Turning shoulder of a 7 kg robot arm, 500 a year, splashed with coolant. Origin: vertical first axis, underside.

- Below: shaft with 100 mm spigot, 4 high; twelve M6 on 114 mm from 15°; 5 mm dowel at 0°. An 83 mm ring later passes down through you; then an 88.1 mm plug with a 92 mm rim is pressed in from above.
- Arm axis: 166 up, 30 forward. Hub 140 wide, radius 81, peak 459 N m. Each side, a 114 mm pilot with 136 × 6 flange seats 82 mm from the middle plane; twelve M5 on 125 mm from 15°; far side, 5 mm dowel at 0°.
- A 24 mm harness rises centrally and leaves nearside. There, 88 mm out, its bracket takes two M4, 38 and 48 forward and 40 up, and an earth lead takes one, 58 forward and 27 up.
- Base post, 15 high at radius 131 in a 19 mm sleeve, stops you just past ±170°: 3.3 kN, 9 kN in a crash.
- Two 20 × 15 buffers, M6 studs, 39 mm nearside, meet the upright arm's points (48, 82) and (−79.5, 120) from its axis, at 130.7° forward and 97° back.
- Covers join 88 mm out; their screws are yours.
- Zero gauges have two 3 mm pins, 10 mm apart. The base's hole is on the far side, 6 below your underside; the upright hub's is in front at axis height, 66 mm to the far side.

The piece is a hollow fork that must be light, and 500 a year suits sand casting. I cast it in A356 on its side round one core, then machine the underside and both ears.

The ears stand 144 mm apart, 2 mm clear of the hub on each side. They are 16 mm thick: 6 mm takes the flange and the other 10 mm holds the M5 threads. Elsewhere the walls are about 6 mm.

An 88 mm hole through the floor lets the 83 mm ring pass, and gives access to turn the harness. The pressed plug then closes it against coolant, and must be in before the arm goes between the ears, as the hub then leaves only 22 mm above the hole. From there a tunnel 56 by 32 mm runs out through both ears, and the harness takes the near end.

The stop lug is 22 mm wide. With the 19 mm sleeve, contact comes (11 + 9.5) / 131 = 9° short of half a turn, at 171°. Behind the lug a pad and two 8 mm ribs lead a crash into the bolt ring. The buffers stand on bosses 24 mm across.

The model, in build123d:

```python
"""Shoulder. z = 0 is the floor under the base, so the underside lies at z = 214; x looks forward and y to the far side.
J1 is the vertical first axis, J2 the arm's."""

import math
from functools import cache
from typing import NamedTuple
from build123d import *

J2_X, J2_Z = 30, 380
TRAVEL = {"J1": (-170, 170), "J2": (-130, 96), "J3": (-65, 165), "J4": (-170, 170), "J5": (-120, 120), "J6": (-360, 360)}
DRAFT = math.tan(math.radians(1.2))  # the casting tapers from its parting at y = 0
STOCK = 2.5  # on faces of castings that are machined
LEAD = 0.5  # lead-in chamfers
PITCH = {3: 0.5, 4: 0.7, 5: 0.8, 6: 1.0, 8: 1.25, 20: 1.5}  # M20 is a fine thread
O_RING_W = 2
ZERO_D, ZERO_DEEP = 3, 2.5  # a pair of reamed holes across each joint takes a two-pin gauge at zero


def ring(pcd, count, start=0, at=(0, 0)):
    """Spots on a bolt circle."""
    return [(at[0] + pcd / 2 * math.cos(t), at[1] + pcd / 2 * math.sin(t)) for t in (math.radians(start + 360 * k / count) for k in range(count))]


def polar(r, angle, at=(0, 0)):
    return ring(2 * r, 1, angle, at)[0]


def mirrored(half):
    """An outline from its half below the first axis."""
    return half + [(x, -y, r) for x, y, r in half[::-1]]


def rect(x0, x1, y0, y1, r):
    """The outline of a rectangle with round corners."""
    return [(x1 - r, y0 + r, r), (x1 - r, y1 - r, r), (x0 + r, y1 - r, r), (x0 + r, y0 + r, r)]


TOOTH_FLARE = 1.4
DOWEL = (5, 12)
BRACKET_SCREWS = [(36, 0), (46, 0)]
TUNNEL_RUN = (-10, 254)
BRACKET_X = 2
SHOULDER_EARTH = (58, 241)
DRUM_R = 118
SKIRT_Z, SKIRT_TOP, COVER_FOOT = 214, 243, 224
EAR_R, EAR_IN, EAR_OUT, EAR_RIM_Y, EAR_COVER_Y, EAR_BEVEL = 79, 72, 88, 106, 131, 27
SHOULDER_SIDE = [(190, 196, 36), (134, 283, -50), (J2_X, J2_Z, EAR_R), (-135, 320, -70), (-190, 212, 36)]
SHOULDER_FLARE = [(DRUM_R, SKIRT_TOP), (128, 290), (165, 365)]  # radius and height: the skirt swells out to the covers
RIDGE_Z, EAR_ROUND, FLARE_ROUND = 277, 14, 10
FORK_GAP = [(150, 242, 24), (150, 490, 24), (-160, 490, 24), (-160, 254, 24), (-50, RIDGE_Z - 20, -20), (46, RIDGE_Z - 20, -20)]
LUG_R, LUG_W, LUG_TOP, LUG_BLEND, LUG_RAMP, EAR_CHAMFER = 140, 22, 235, 6, 7, 6
LUG_PAD, LUG_RIB, LUG_RIB_T = (102, 28), [(112, 9), (50, 33)], 8  # behind the stop lug, a pad and two ribs lead a crash to the bolt ring
J2_BUFFER, J2_BUFFER_STUD, J2_BUFFER_Y, J2_BUFFER_BOSS = (20, 15), (6, 10), -39, (24, 19)
J2_STOPS = [(-0.7, (48, 82), 14), (1, (-79.5, 120), 180)]  # past each end of J2's travel, the spot of the shank that meets a buffer, and the way it looks
EAR_BORE = 114
EAR_FLANGE_D = 136
EAR_FLANGE_T = 6
EAR_PCD = 125
EAR_POCKET, EAR_POCKET_Y = [(58, 250, 10), (56, 288, 10), (-38, 296, 10), (-52, 250, 10)], 79
TUNNEL, SHOULDER_WALL = rect(-28, 28, 238, 270, 8), 6
J1_SHAFT_PCD = 114
J1_SPIGOT = (100, 4)
J1_SHAFT_SCREWS, J1_DOWEL, EAR_DOWEL = ring(J1_SHAFT_PCD, 12, 15), polar(J1_SHAFT_PCD / 2, 0), polar(EAR_PCD / 2, 0)
PLUG_D = 88
EAR_SCREWS = [(*polar(74, a, (J2_X, J2_Z)), a) for a in (-16, 31, 80, 131)] + [(-45, 374, 171), (-60, 298, 165), (78, 293, -10)]  # and the way the notch for its head opens in the cover
SKIRT_SCREWS = [(70, 232), (-70, 232)]
J2_ZERO_Y = (66, 76)


def contour(circles, grow=0):
    """The face inside an outline, larger by grow all round."""
    wheels = [(Vector(x, y), r + grow) for x, y, r in circles]
    if len(wheels) == 1:
        return Face(Wire.make_circle(wheels[0][1], Plane(wheels[0][0])))
    pairs = list(zip(wheels, wheels[1:] + wheels[:1]))
    normals = [math.atan2((b - a).Y, (b - a).X) - math.acos((ra - rb) / (b - a).length) for (a, ra), (b, rb) in pairs]
    on = lambda centre, r, t: centre + Vector(math.cos(t), math.sin(t)) * r
    edges = []
    for ((a, ra), (b, rb)), start, end in zip(pairs, normals[-1:] + normals, normals):
        sweep = (end - start) % math.tau if ra > 0 else -((start - end) % math.tau)
        edges.append(Edge.make_three_point_arc(on(a, ra, start), on(a, ra, start + sweep / 2), on(a, ra, end)))
        edges.append(Edge.make_line(on(a, ra, end), on(b, rb, end)))
    return Face(Wire(edges))


def grown(circles, by):
    return [(x, y, r + by) for x, y, r in circles]


def plane(axis, at):
    """The plane across an axis. Its own x and y are the two other coordinates: (y, z), (x, z) or (x, y)."""
    return {"X": Plane.YZ.offset(at), "Y": Plane.XZ.offset(-at), "Z": Plane.XY.offset(at)}[axis]


def point(axis, at, spot):
    return plane(axis, at).from_local_coords(tuple(spot[:2]))


def way(up):
    return point(up[1], 1, (0, 0)) * (1 if up[0] == "+" else -1)


def prism(circles, axis, start, end):
    return Solid.extrude(plane(axis, start) * contour(circles), way("+" + axis) * (end - start))


def block(x0, x1, y0, y1, z0, z1):
    return Solid.make_box(abs(x1 - x0), abs(y1 - y0), abs(z1 - z0), Plane((min(x0, x1), min(y0, y1), min(z0, z1))))


def slab(circles, levels, rounds=(), axis="Y"):
    """An outline lofted along an axis through levels (place, growth), with the edges at some places rounded (place, radius)."""
    with BuildPart() as body:
        loft([plane(axis, at) * contour(circles, grow) for at, grow in levels], ruled=True)
        for at, radius in rounds:
            fillet([e for e in body.edges() if all(abs(plane(axis, at).to_local_coords(e @ t).Z) < 1e-4 for t in (0, 0.5, 1))], radius)
    return body.part


def drafted(circles, near, far, edge=0, grow=0):
    """A side outline from y = near to far, with draft both ways from the parting."""
    crown = grow + max(-near, far) * DRAFT
    return slab(circles, [(y, crown - abs(y) * DRAFT) for y in (near, 0, far)], [(near, edge), (far, edge)] if edge else [])


def turned(profile, axis="Z", spot=(0, 0)):
    """A profile of (radius, place) revolved about an axis through a spot."""
    section = Face(Wire.make_polygon([point(axis, at, (spot[0] + r, spot[1])) for r, at in profile]))
    return Solid.revolve(section, 360, Axis(point(axis, 0, spot), way("+" + axis)))


class Cut(NamedTuple):
    """A machined feature, made from a face that looks up (as "+Y") and lies at a place on that axis.

    face: all above that place, inside an outline and round the islands; drill, tap, ream: holes at spots; gauge: a hole that
    is reamed to its floor; sink: a counterbore; pocket: round recesses; seat: a round recess that fits; groove: a ring for an O-ring,
    by its inner diameter; notch: a round-ended slot from each spot outward, for a screw's head; teeth: flared notches round a pulley;
    chamfer: a lead-in round the top of each island."""

    name: str
    kind: str
    up: str
    at: float
    spots: list
    d: float = 0
    depth: float = 0
    through: bool = False
    islands: tuple = ()
    lead: float = LEAD  # the chamfer at a seat's mouth

    def level(self, depth):
        return self.at - depth if self.up[0] == "+" else self.at + depth

    @property
    def drilled(self):
        """The depth of the drill's full diameter."""
        return self.depth + (0 if self.through else {"tap": 2.5 * PITCH.get(self.d, 0), "ream": 1}.get(self.kind, 0))

    def solids(self):
        axis, r, top = self.up[1], self.d / 2, -0.01
        if self.kind == "face":
            room = prism(self.spots, axis, self.at, self.level(-self.depth))
            return [room.cut(*(prism(i, axis, self.level(1), self.level(-self.depth - 1)) for i in self.islands)) if self.islands else room]
        if self.kind == "chamfer":
            low, high = self.level(self.depth), self.level(top)
            return [prism(grown(i, LEAD), axis, low, high) - slab(i, [(low, 0), (high, top - self.depth)], axis=axis) for i in self.islands]
        if self.kind == "groove":
            return [turned([(x, self.level(z)) for x, z in ((r, top), (r + O_RING_W, top), (r + O_RING_W, self.depth), (r, self.depth))], axis, spot) for spot in self.spots]
        if self.kind in ("notch", "teeth"):
            mouth = r * (TOOTH_FLARE if self.kind == "teeth" else 1)
            return [prism([(x, y, r), (*polar(1.5 * self.d, a, (x, y)), mouth)], axis, self.at, self.level(-self.depth)) for x, y, a in self.spots]
        core = (self.d - {"tap": PITCH.get(self.d), "ream": 0.2}.get(self.kind, 0)) / 2
        mouth = [(r + self.lead, top), (r + self.lead, 0), (r, self.lead)] if self.kind == "seat" else [(r, top)]
        if self.through or self.kind in ("sink", "pocket", "seat"):
            floor = [(r, self.depth + 0.01 * self.through), (0, self.depth + 0.01 * self.through)]
        else:
            floor = [(r, self.depth), *([(core, self.depth), (core, self.drilled)] if core < r else []), (0, self.drilled + 0.6 * core)]
        return [turned([(x, self.level(z)) for x, z in [(0, top), *mouth, *floor]], axis, spot) for spot in self.spots]


def face(name, up, at, outline, height=2 * STOCK + 2, islands=()):
    return Cut(name, "face", up, at, outline, depth=height, islands=islands)


def zero_hole(up, at, spot):
    """It is drilled from a little over a cast face, so that it breaks out cleanly."""
    return Cut("zero hole", "gauge", up, at + (1 if up[0] == "+" else -1), [spot], ZERO_D, ZERO_DEEP + 1)


def dowel_hole(up, at, spot, dowel=DOWEL, through=0):
    return Cut("dowel", "ream", up, at, [spot], dowel[0], through or dowel[1] / 2 + 0.5, bool(through))


def machine(cuts):
    """Takes the machined features from the part that is being built."""
    for cut in cuts:
        add(cut.solids(), mode=Mode.SUBTRACT)


def cast(outside, room, cuts):
    """A casting: its outside less its cored room, then machined."""
    with BuildPart() as casting:
        add(outside)
        add(room, mode=Mode.SUBTRACT)
        machine(cuts)
    return casting.part


CENTRE = [(0, 0)]


@cache
def shoulder_skin(wall=0):
    """Shoulder and covers as one body; with a wall, the room inside the covers."""
    bevel = wall * 0.42
    levels = [(EAR_COVER_Y - wall, -EAR_BEVEL - bevel), (EAR_RIM_Y - bevel, -0.5 - wall)]
    flare = [(r - wall * 1.05, z) for r, z in SHOULDER_FLARE]
    with BuildPart() as skin:
        add(slab(SHOULDER_SIDE, [*((-y, g) for y, g in levels), (0, EAR_RIM_Y * DRAFT - 0.5 - wall), *levels[::-1]], [(s * y, EAR_ROUND - wall) for y, _ in levels for s in (1, -1)]))
        with BuildSketch(Plane.XZ):
            with BuildLine():
                Polyline(flare[2], (flare[2][0], 470), (0, 470), (0, SKIRT_Z - 8), (flare[0][0], SKIRT_Z - 8), flare[0])
                ThreePointArc(*flare)
            make_face()
        revolve(axis=Axis.Z, mode=Mode.INTERSECT)
        swell = max((f for f in skin.faces() if f.geom_type in (GeomType.TORUS, GeomType.REVOLUTION)), key=lambda f: f.area)
        fillet(swell.edges().filter_by(GeomType.CIRCLE, reverse=True), FLARE_ROUND - wall)
    return skin.part


def stop_lug():
    """It meets the stop post on the base. A ramp on its top runs up into the floor between the ears."""
    y = LUG_W / 2 + LUG_BLEND
    root = math.sqrt((DRUM_R + LUG_BLEND) ** 2 - y**2) - 0.3
    plan = mirrored([(DRUM_R - 14, -y - 8, 1), (root - LUG_BLEND - 3.5, -y - 8, 1), (root, -y, -LUG_BLEND), (LUG_R - 1.5, 2 - LUG_W / 2, 2)])
    ramp = [(DRUM_R - 14, LUG_TOP - 6, 3), (LUG_R - 6, LUG_TOP - 5, 3), (DRUM_R - 9, LUG_TOP + LUG_RAMP - 4, 4)]
    with BuildPart() as lug:
        add(drafted(rect(DRUM_R - 20, LUG_R, SKIRT_Z - 12, LUG_TOP, 5), -y - 10, y + 10, grow=-0.6))
        add(prism(plan, "Z", SKIRT_Z - 20, LUG_TOP + 5), mode=Mode.INTERSECT)
        add(drafted(ramp, LEAD - LUG_W / 2, LUG_W / 2 - LEAD, 1.5))
    return lug.part


def j2_buffers():
    """The seats of the two buffers, with z toward the shank."""
    return [Pos(J2_X, J2_BUFFER_Y, J2_Z) * Rot(0, -end - past, 0) * Pos(x, 0, z) * Rot(0, -90 - a, 0) * Pos(0, 0, -J2_BUFFER[1]) for end, (past, (x, z), a) in zip(TRAVEL["J2"], J2_STOPS)]


@cache
def shoulder_outside():
    with BuildPart() as shoulder:
        add(shoulder_skin())
        for side in (1, -1):
            add(slab(rect(-180, 180, COVER_FOOT + 2, 500, 3), [(side * (EAR_OUT + STOCK), 0), (side * 140, 1.2)]), mode=Mode.SUBTRACT)
        add(stop_lug())
        add(drafted(rect(-180, 180, SKIRT_Z - STOCK, 500, 5), -125, 125), mode=Mode.INTERSECT)
    return shoulder.part


def fork_gap():
    with BuildPart() as gap:
        add(slab(FORK_GAP, [(-EAR_IN, 0), (EAR_IN, 0)], [(-EAR_IN, 10), (EAR_IN, 10)]))
        for side in (1, -1):  # below the hub, the ears' inner front edges are bevelled
            with BuildPart():
                add(slab(FORK_GAP, [(side * (EAR_IN - 1), -10), (side * (EAR_IN + EAR_CHAMFER), -10 - EAR_CHAMFER)]))
                add(block(J2_X, 2 * DRUM_R, -EAR_OUT, EAR_OUT, SKIRT_Z, J2_Z), mode=Mode.INTERSECT)
                add(slab(SHOULDER_SIDE, [(side * (EAR_IN - 2), -EAR_CHAMFER - 1), (side * (EAR_IN + EAR_CHAMFER + 1), 2)]), mode=Mode.SUBTRACT)
                add(turned([(0, side * (EAR_IN - 2)), (EAR_R + 10, side * (EAR_IN - 2)), (EAR_R + 3, side * (EAR_OUT - 6)), (0, side * (EAR_OUT - 6))], "Y", (J2_X, J2_Z)), mode=Mode.SUBTRACT)
    return gap.part


@cache
def shoulder_room():
    boss, tube, j2 = J1_SHAFT_PCD / 2 + 8, PLUG_D / 2 + 6, (J2_X, J2_Z)
    with BuildPart() as room:
        with BuildPart():  # hollow under the floor, round the bolt ring and the cable tunnel
            add(turned([(boss, SKIRT_Z - 10), (DRUM_R - SHOULDER_WALL, SKIRT_Z - 10), (DRUM_R - SHOULDER_WALL, RIDGE_Z), (tube, RIDGE_Z), (tube, SKIRT_Z + 28), (boss, SKIRT_Z + 18)]))
            add(slab(SHOULDER_SIDE, [(-EAR_IN + 1, -SHOULDER_WALL), (EAR_IN - 1, -SHOULDER_WALL)]), mode=Mode.INTERSECT)
            add(prism(grown(FORK_GAP, SHOULDER_WALL + 1), "Y", -EAR_OUT, EAR_OUT), mode=Mode.SUBTRACT)
            add(block(-34, 34, -EAR_OUT, EAR_OUT, SKIRT_Z - 20, RIDGE_Z), mode=Mode.SUBTRACT)
            add(prism(rect(LUG_PAD[0], DRUM_R, -LUG_PAD[1], LUG_PAD[1], 4), "Z", SKIRT_Z - STOCK, RIDGE_Z), mode=Mode.SUBTRACT)
            for side in (1, -1):
                add(prism([(x, side * y, LUG_RIB_T / 2) for x, y in LUG_RIB], "Z", SKIRT_Z - STOCK, RIDGE_Z), mode=Mode.SUBTRACT)
        add(fork_gap() - stop_lug())
        add(prism([(0, 0, PLUG_D / 2 - STOCK)], "Z", SKIRT_Z - 10, RIDGE_Z + 2))
        add(prism(TUNNEL, "Y", -EAR_OUT - 5, EAR_OUT + 5))
        add(prism([(*j2, EAR_BORE / 2 - STOCK)], "Y", -EAR_OUT - 5, EAR_OUT + 5))
        for side in (1, -1):
            add(slab(EAR_POCKET, [(side * EAR_POCKET_Y, 0), (side * (EAR_OUT + 5), 0.5)], [(side * EAR_POCKET_Y, 3)]))
        add(prism(rect(TUNNEL[0][0] + TUNNEL[0][2] + 1, 72, TUNNEL_RUN[1] - 20, TUNNEL_RUN[1] + 8, 4), "Y", -EAR_IN - 1, -EAR_OUT - 6), mode=Mode.SUBTRACT)  # pad for the harness bracket
        for seat in j2_buffers():
            add(seat * prism([(0, 0, J2_BUFFER_BOSS[0] / 2)], "Z", -J2_BUFFER_BOSS[1], 0), mode=Mode.SUBTRACT)
    return room.part


def ear_cuts(up):
    y, j2 = way(up).Y * EAR_OUT, [(J2_X, J2_Z)]
    recess = Cut("flange recess", "pocket", up, y, j2, EAR_FLANGE_D + 0.6, EAR_FLANGE_T)
    return [
        face("cover face", up, y, rect(-125, 135, COVER_FOOT, 480, 10), DRUM_R - EAR_OUT + 1),
        recess,
        Cut("pilot", "seat", up, recess.level(EAR_FLANGE_T), j2, EAR_BORE, EAR_OUT - EAR_FLANGE_T - EAR_IN + 0.5, True),
        Cut("flange screws", "tap", up, recess.level(EAR_FLANGE_T), ring(EAR_PCD, 12, 15, j2[0]), 5, EAR_OUT - EAR_FLANGE_T - EAR_IN, True),
        Cut("cover screws", "tap", up, y, EAR_SCREWS + SKIRT_SCREWS, 4, 8.5),
    ]


SHOULDER_CUTS = [
    face("underside", "-Z", SKIRT_Z, rect(-130, 152, -130, 130, 12)),
    Cut("J1 shaft's spigot", "seat", "-Z", SKIRT_Z, CENTRE, J1_SPIGOT[0], J1_SPIGOT[1] + 1),
    Cut("plug", "seat", "-Z", SKIRT_Z + J1_SPIGOT[1] + 1, CENTRE, PLUG_D, RIDGE_Z - SKIRT_Z - J1_SPIGOT[1], True),
    Cut("J1 shaft's screws", "tap", "-Z", SKIRT_Z, J1_SHAFT_SCREWS, 6, 11),
    dowel_hole("-Z", SKIRT_Z, J1_DOWEL),
    *ear_cuts("+Y"),
    dowel_hole("+Y", EAR_OUT - EAR_FLANGE_T, (J2_X + EAR_DOWEL[0], J2_Z)),
    *ear_cuts("-Y"),
    Cut("screws of harness bracket and earth lead", "tap", "-Y", -EAR_OUT, [*((BRACKET_X + x, TUNNEL_RUN[1]) for x, _ in BRACKET_SCREWS), SHOULDER_EARTH], 4, 8.5),
]
SHOULDER_JIG = [zero_hole("+Y", DRUM_R, (0, SKIRT_Z + 4)), zero_hole("+X", J2_X + EAR_R, (J2_ZERO_Y[1], J2_Z))]
BUFFER_TAP = Cut("buffer", "tap", "+Z", 0, CENTRE, J2_BUFFER_STUD[0], J2_BUFFER_STUD[1] + 1.5)

with BuildPart() as shoulder:
    add(cast(shoulder_outside(), shoulder_room(), SHOULDER_CUTS + SHOULDER_JIG))
    for seat in j2_buffers():
        add(seat * BUFFER_TAP.solids()[0], mode=Mode.SUBTRACT)

result = shoulder.part
```
